A toy quadcopter has an infrared lamp that looks at the floor, hanging on its legs well below the circuit board. This piece sets the lamp's height and shields it. Sizes in mm below the board's underside.

- Lamp: 3 across, flange 3.8 across at 7.8 to 8.8, tip at 13. Its two 0.5 square legs, 2.54 apart, run up to the board and are soldered there with this piece already in place.
- The lower end is guided by a round hole in the belly, 5.75 to 6.05 across, at 13.2 to 12.4.
- Knocks from below must reach the board, not the solder joints.
- No light may escape sideways to a receiver in the same body.
- 200,000 a year.

Soldering happens right beside it, so this post needs a plastic that stands some heat: black nylon, PA6. It must be coloured with carbon black, which also stops the lamp's infrared; many black dyes let that through. It is a round injection moulding.

The post fills the height from the board down to 13.4 mm. That is 0.4 mm past the lamp's tip, so a knock meets the post first and goes straight up its wall into the board.

A cross wall 1 mm thick has the lamp's flange against its lower face, at 7.8 mm. Two 0.9 mm holes in it pass the legs. Below it a 3.9 mm bore locates the flange and surrounds the lamp. Above it the post is hollow with a 0.8 mm wall, since solid plastic there would only sink and add weight.

Outside, it tapers from 5.9 mm at the board to about 5.55 mm near the tip. That draft releases the mould, and with a small chamfer it also leads the post into the belly's hole.

CAD program (FreeCAD, mm):

```python
"""Emitter post. Stand-off and light shield of the floor emitter, shut in between the lamp's flange and the board; z = 0 bears on the board, and the lamp lies at minus z.
EMITTER_Z, EMITTER_POST_Z and BOARD_Z are heights above the ground that the toy stands on"""

import math
import FreeCAD as App
import Part
from FreeCAD import Vector

WALL = 1.0
THIN = 0.8  # wall above the cross wall
DRAFT = 1.5
FINE_DRAFT = 0.75  # deep walls and bores
LED_FLANGE = 3.8
LED_FLANGE_H = 1
LEG_PITCH = 2.54
EMITTER_Z = 18.2
EMITTER_POST_D = 5.9
EMITTER_POST_Z = 13.6
LEG_HOLE = 0.9
BOARD_Z = 27


def lean(height, draft=DRAFT):
    """How far a drafted wall leans over that height."""
    return height * math.tan(math.radians(draft))


r, bore, front, seat = EMITTER_POST_D / 2, LED_FLANGE / 2 + 0.05, EMITTER_POST_Z - BOARD_Z, EMITTER_Z + LED_FLANGE_H - BOARD_Z
nose, web = r - lean(-front, FINE_DRAFT), seat + WALL
outline = [(0, seat), (bore, seat), (bore + lean(seat - front, FINE_DRAFT), front), (nose - 0.25, front), (nose, front + 0.5), (r, 0), (r - THIN, 0),
           (r - THIN - lean(-web, FINE_DRAFT), web), (0, web), (0, seat)]
profile = Part.Face(Part.makePolygon([Vector(x, 0, z) for x, z in outline]))
post = profile.revolve(Vector(0, 0, 0), Vector(0, 0, 1), 360)

legs = [Part.makeCylinder(LEG_HOLE / 2, WALL, Vector(0, y, seat)) for y in (-LEG_PITCH / 2, LEG_PITCH / 2)]
post = post.cut(legs)

result = post
Part.show(result)
```
